When one of our vehicles dies in an aisle, it is pulled out by its end. Please design the towing point, which sits behind a removable hatch.

Measure x from the outer face of the steel cross wall and z from the top of the steel base plate. The shackle has a 16 mm pin. The hatch opening starts at z = 34, and the shell's inner face is at x = 255; a knock can push it in by 5 mm. A lubrication block hangs above, down to z = 97.

The battery slides past on the inner side. Its underside is at z = 36. Its flank is 10 mm from the towing point's middle plane, and the towing point should keep it on course.

Loaded, the vehicle weighs 2,300 kg. Allow 3.2 kN on one point, up to 20 degrees to the side. Two per vehicle, 120 a year.

A flat plate on edge can take the pull in its own plane and steer the battery with its face. It is laser-cut from 9.5 mm S355 and welded along its foot and to the cross wall.

The 20 mm eye for the 16 mm pin sits at x = 230 and z = 69, well above the sill. The shackle's inner ear does not fit in the 5 mm beside the battery, so the battery has to come out first. There is 10 mm of steel round it. Tearing out shears 2 x 10 x 9.5 = 190 mm², so 3.2 kN gives 17 N/mm².

A pull 20 degrees aside bends the plate with 1.1 kN x 69 mm = 75 N m. If only 100 mm of the foot shares it, that is 50 N/mm².

The top is at 89 mm, 8 under the block, with corners rounded to 18 mm. Behind the eye the plate drops to 44 mm, since only the battery needs it there. Its face stands 5 mm from the battery's flank.

The model, in CadQuery:

```python
"""Tow lug, drawn lying flat, with its thickness along z.

x runs from the vehicle's middle, and the cross wall's outer face is at x = 543.
y is the height above the floor, and the base plate's top is at y = 36.35.
"""

import cadquery as cq

SHEET = 1.9
BASE_T = 6.35
WEB_T = 9.53
LENGTH = 1600
END = LENGTH / 2
GROUND_GAP = 30
BASE_TOP = GROUND_GAP + BASE_T
SHELL_PLAY = 5
BULKHEAD_OUT = 543
RUNNER_END = END - SHEET - SHELL_PLAY


def make_tow_lug():  # behind the hatch; it also guides the battery
    eye = (RUNNER_END - 20, 105)
    outline = [
        (BULKHEAD_OUT, BASE_TOP),
        (RUNNER_END, BASE_TOP),
        (RUNNER_END, eye[1] + 20),
        (eye[0] - 30, eye[1] + 20),
        (eye[0] - 90, 80),
        (BULKHEAD_OUT, 80),
    ]
    return (
        cq.Workplane("XY")
        .polyline(outline)
        .close()
        .extrude(WEB_T)
        .edges("|Z")
        .edges(">Y")
        .fillet(18)
        .faces(">Z")
        .workplane(origin=(*eye, 0))
        .hole(20)
    )


result = make_tow_lug()
```
